A weigher's circuit board carries 220 V and needs a shut case on the housing's steel floor; this piece forms the case's back and right side, and a matching wall of 1.2 mm sheet the front and left side. In mm from the case's middle on the floor, the two together measure 90 × 164 outside, each covering one end in full, and the board fills x −38 to 32 and y −76 to 34. A cover plate is screwed down with M4 at (0, 73), its underside at z 92 on a foam seal squeezed to 2 mm; the housing's own walls stand at x 65.8 and y 117.8, product dust is about, and 500 cases are built each year.

The wall has to keep fingers and product away from live parts and give the cover a thread. I laser-cut it from 1.2 mm stainless steel 304, like the food housing round it, and fold end and side from one sheet. The case then has only two upright seams to weld.

The end is 90 mm wide and the side 162.8 mm long, so that it butts against the inside of the other wall's end. Both are 90 mm high, which leaves the 2 mm for the squeezed seal. On the right, 11.8 mm remain between the board and the wall.

At the top of the end a flange is folded inward, 32 mm wide and 16 mm deep. Its 5.4 mm hole takes an M4 clinch nut, as the sheet itself would hold less than two turns of thread. Slots of 1.2 mm on both sides of the flange let it bend without tearing the wall. They reach 2.4 mm down, but the foam reaches only 1 mm below the wall's top edge. Left open, they would let product dust in to the live board through gaps 1.4 mm high. Both are therefore welded shut after folding and dressed flush with the top edge, before the clinch nut is pressed in; the program draws them filled. The upright bend runs to the full 90 mm, as cutting it back by the same 2.4 mm would leave a third such gap. The case is shut only if the matching wall is made the same way, so I ask its designer for a bend of full height and the same two welds.

The part in CadQuery (millimetres):

```python
"""Case rear wall."""

import cadquery as cq

SIDES = (-1, 1)
CLINCH_HOLE = 5.4
SHEET = 1.2
CASE_W = 90
CASE_L = 164
CASE_H = 90
CASE_FLANGE = 16
HOOD_SCREWS = [(0, s * (CASE_L / 2 - 9)) for s in SIDES]


def block(x0, x1, y0, y1, z0, z1):
    return cq.Workplane("XY").box(x1 - x0, y1 - y0, z1 - z0, centered=False).translate((x0, y0, z0))


def case_walls():
    """An end and a side of the weigher board's case; the end has a flange for the cover.

    Drawn half a turn about z from its place in the case: here the back end lies at -y and the right side at -x.
    """
    x, y = CASE_W / 2, CASE_L / 2
    # Bent sheet: the inner radius is SHEET, the outer one twice that
    walls = (
        cq.Workplane("XY")
        .moveTo(-x, y - SHEET)
        .lineTo(-x, 2 * SHEET - y)
        .tangentArcPoint((2 * SHEET - x, -y), relative=False)
        .lineTo(x, -y)
        .lineTo(x, SHEET - y)
        .lineTo(2 * SHEET - x, SHEET - y)
        .tangentArcPoint((SHEET - x, 2 * SHEET - y), relative=False)
        .lineTo(SHEET - x, y - SHEET)
        .close()
        .extrude(CASE_H)
    )
    # Room for the flange's fold. The slots beside it, SHEET wide and 2 * SHEET deep, are welded shut and dressed flush: they are drawn filled
    walls = walls.cut(block(-CASE_FLANGE, CASE_FLANGE, -y, SHEET - y, CASE_H - 2 * SHEET, CASE_H))
    flange = (
        cq.Workplane("YZ")
        .moveTo(CASE_FLANGE - y, CASE_H)
        .lineTo(2 * SHEET - y, CASE_H)
        .tangentArcPoint((-y, CASE_H - 2 * SHEET), relative=False)
        .lineTo(-y, CASE_H - 10)
        .lineTo(SHEET - y, CASE_H - 10)
        .lineTo(SHEET - y, CASE_H - 2 * SHEET)
        .tangentArcPoint((2 * SHEET - y, CASE_H - SHEET), relative=False)
        .lineTo(CASE_FLANGE - y, CASE_H - SHEET)
        .close()
        .extrude(CASE_FLANGE, both=True)
    )
    walls = walls.union(flange)
    holes = (
        cq.Workplane("XY")
        .workplane(offset=CASE_H)
        .pushPoints(HOOD_SCREWS[:1])
        .circle(CLINCH_HOLE / 2)
        .extrude(-SHEET)
    )
    return walls.cut(holes)


result = case_walls()
```
